A pair of angular contact bearings on a ball screw's 12 mm journal is preloaded through a 17 mm collar by this part, which runs on an M12 x 1 thread and must not work loose at 3,000 rpm in both directions. The journal ends 9 mm beyond the collar and a coupling hub begins 0.5 mm after that; the part is tightened by a tool passed along the axis through a 34 mm opening, while a key holds the screw. The housing is open above the part until the cover goes on, so a thin hex key can also reach it from there. Thrust peaks at an estimated 6 kN in a crash, and 1,200 are needed a year.

Only a socket can come in along the axis, so the nut is a hexagon, 19 mm across flats. Its corners measure 22 mm, which leaves room for the socket's wall inside the 34 mm opening. At 8 mm long it stays 1 mm inside the journal's end.

Hexagon bar in C45 brings the flats with it, and the rest is turning. The thread and the bearing face are cut in one chucking, so the face is square to the thread and doesn't tilt the bearings. A 30° bevel leaves a face of 18 mm, which covers the 17 mm collar. Peak thrust shears the thread with about 6,000 / (π × 11.4 × 8 × 0.5) = 42 MPa.

There is no length for a second nut, so an M3 thread through one flat takes a set screw, whose soft tip can grip the thread without marking it. The nut is blackened.

The model, in OpenSCAD:

```openscad
// Lock nut.

$fn = 96;

MOUTH = 0.3;  // chamfer on tapped and reamed holes
JOURNAL = 12;
LOCK_FLATS = 19;
LOCK_FACE = 18;  // what the turned bevel leaves of each face
LOCK = 8;
LOCK_BEVEL = 30;
eps = 0.01;

module turned() {
    bore = JOURNAL / 2;
    face = LOCK_FACE / 2;
    rim = LOCK_FLATS * 2 / 3;
    bevel = (rim - face) * tan(LOCK_BEVEL);
    rotate_extrude()
        polygon([
            [bore + MOUTH, 0], [face, 0], [rim, bevel],
            [rim, LOCK - bevel], [face, LOCK], [bore + MOUTH, LOCK],
            [bore, LOCK - MOUTH], [bore, MOUTH]
        ]);
}

difference() {
    intersection() {
        cylinder(r = LOCK_FLATS / 2 / cos(30), h = LOCK, $fn = 6);
        turned();
    }
    // radial hole through the front flat
    translate([0, 0, LOCK / 2])
        rotate([90, 0, 0])
            cylinder(d = 3, h = LOCK_FLATS / 2 + eps);
}
```
